The removable front hood of a soldering robot is a bent steel panel, open at its left end, which needs a closing piece that also gives the fingers a hold for pulling the hood off. In side view, from the panel's front lower edge, the hood rises 73 mm upright, slopes back at 30 degrees above the horizontal, and ends 60 mm behind the front at the machine's base. M3 nuts sit behind the end face 14 mm back, at heights of 24 and 54 mm; an M4 nut on the machine's floor pan, 41 mm back at 14 mm height, takes the screw that holds this end of the hood. The base's side lies 20 mm further out than the end face, and 150 are needed a year.

The piece is a thick, rounded plate with a pocket. At 150 a year a mould wouldn't pay, so it is printed from PA12 powder with its outside up, and painted.

It follows the hood's side view: 59.5 mm deep, which leaves 0.5 mm to the base, with 3 mm corners. It is 8 mm thick and so stays well inside the base's side. The outer edges are rounded to 2.5 mm for the hand.

The finger pocket is 22 x 38 mm and 5 mm deep, with 3 mm of floor left. It starts 32 mm above the lower edge, clear of the M4 screw below it and behind the M3 screws.

All three screws are countersunk. The two M3 screws hold the cheek to the panel, and the M4 screw passes through it to the pan, so only that one is undone to free this end of the hood.

The model, in CadQuery:

```python
"""Left cheek, which closes the hood's left end; the names call the hood the nose.

It lies as in the machine: y runs back from the hood's front, the hood's lower edge is at z = 12, and its left end face at x = -272.
"""

import math
import cadquery as cq

CLEARANCE = {2.5: 2.9, 3: 3.4, 4: 4.5, 5: 5.5, 6: 6.6, 8: 9}  # ISO 273 medium
RIM = 12
NOSE_HALF, CHEEK_T, NOSE_DEPTH, CREASE, SLOPE = 272, 8, 59.5, 85, 30
NOSE_TOP = CREASE + NOSE_DEPTH * math.tan(math.radians(SLOPE))
# the outer face, looking left: its local x is the machine's z, its local y the machine's y
OUTSIDE = cq.Plane(origin=(-NOSE_HALF - CHEEK_T, 0, 0), xDir=(0, 0, 1), normal=(-1, 0, 0))
CHEEK_SCREWS = [(z, 14) for z in (36, 66)]
EAR_Y = 41
EAR_Z = 26
NOSE_SCREWS = [(EAR_Z, EAR_Y)]


def countersunk(body, points, m):
    """Holes for ISO 10642 screws."""
    return body.copyWorkplane(cq.Workplane(OUTSIDE)).pushPoints(points).cskHole(CLEARANCE[m], 2 * 1.12 * m, 90)


def make_left_cheek():
    cheek = (
        cq.Workplane("YZ", origin=(-NOSE_HALF - CHEEK_T, 0, 0))
        .polyline([(0, RIM), (NOSE_DEPTH, RIM), (NOSE_DEPTH, NOSE_TOP), (0, CREASE)])
        .close()
        .extrude(CHEEK_T)
        .edges("|X")
        .fillet(3)
        .faces("<X")
        .edges()
        .fillet(2.5)
    )
    # a grip, to pull the hood off
    grip = (
        cq.Workplane(OUTSIDE)
        .center((44 + 82) / 2, (24 + 46) / 2)
        .rect(82 - 44, 46 - 24)
        .extrude(-(CHEEK_T - 3))
        .edges("|X")
        .fillet(3)
    )
    cheek = cheek.cut(grip)
    cheek = countersunk(cheek, CHEEK_SCREWS, 3)
    return countersunk(cheek, NOSE_SCREWS, 4)


result = make_left_cheek()
```
